A free-standing robot cart needs a floor that ties posts and castors together and keeps the cart from tipping. Datum: the cart's middle.

- At least 75 kg, centred and low.
- Inside the cart's 800 × 760 mm outline; at most 25 mm thick.
- Four posts above, each held by an M6 screw from below at x = ±372, y = ±352. No heads may stand out underneath.
- Four castors below at x = ±330, y = ±310, each with M8 screws on a 60 mm square that reach 14 mm into the floor.
- Two cables pass down at (298, 10) and (220, −200) through grommets for 40 mm holes.
- Feet and hands meet the edges. 500 a year.

The weight decides this piece. Separate ballast would need its own fastening, so the floor itself is the ballast: steel S235, 772 × 732 × 20 mm, or 88 kg. At 16 mm it would weigh 71 kg and fall short; aluminium of the same size would weigh about 30 kg.

It stays 14 mm inside the cart's outline. That leaves 14 mm from each post screw's centre to the edges, and the corners are rounded at 14 mm about the same screws.

The thickness also replaces nuts: the castors' M8 screws find threads right in the plate, with 14 mm engaged. The post screws are countersunk underneath. Plasma cuts the outline of such thick plate quickly, and drilled and tapped holes don't depend on that cut's accuracy. A 1 mm chamfer breaks both edges.

The part in CadQuery (millimetres):

```python
"""Floor plate."""

import cadquery as cq

FLOOR_BREAK = 1
CLEARANCE = {2: 2.2, 2.5: 2.7, 3: 3.4, 4: 4.5, 5: 5.5, 6: 6.6, 8: 9}
SUNK_HEAD = 2.24  # ISO 10642: head over thread
CART_W = 800
CART_D = 760
FLOOR_T = 20
CORNER = 40
CORNER_CORE = 12
LONG_RAIL = CART_W - 2 * CORNER
SHORT_RAIL = CART_D - 2 * CORNER
CART_SCREW = 6
CART_BOLT = 8
FLOOR_INSET = 14
FLOOR_R = 14
CASTOR_INSET = 70
CASTOR_HOLES = 60
GROMMET_HOLE = 40
FLOOR_EXITS = {"Robot cable": (298, 10), "Pendant cable": (220, -200)}


def grid(width, depth):
    return [(sx * width / 2, sy * depth / 2) for sx, sy in ((1, 1), (-1, 1), (-1, -1), (1, -1))]


def core_places():
    return grid(LONG_RAIL + 2 * CORNER_CORE, SHORT_RAIL + 2 * CORNER_CORE)


def castor_places():
    return grid(CART_W - 2 * CASTOR_INSET, CART_D - 2 * CASTOR_INSET)


def castor_screw_places():
    return [(x + dx, y + dy) for x, y in castor_places() for dx, dy in grid(CASTOR_HOLES, CASTOR_HOLES)]


plate = (
    cq.Workplane("XY")
    .box(CART_W - 2 * FLOOR_INSET, CART_D - 2 * FLOOR_INSET, FLOOR_T, centered=(True, True, False))
    .edges("|Z")
    .fillet(FLOOR_R)
    .faces("|Z")
    .edges()
    .chamfer(FLOOR_BREAK)
    .faces("<Z")
    .workplane(origin=(0, 0, 0))
    .pushPoints(core_places())
    .cskHole(CLEARANCE[CART_SCREW], SUNK_HEAD * CART_SCREW, 90)
    .faces(">Z")
    .workplane(origin=(0, 0, 0))
    .pushPoints(castor_screw_places())
    .hole(CART_BOLT)
    .faces(">Z")
    .workplane(origin=(0, 0, 0))
    .pushPoints(list(FLOOR_EXITS.values()))
    .hole(GROMMET_HOLE)
)

result = plate
```
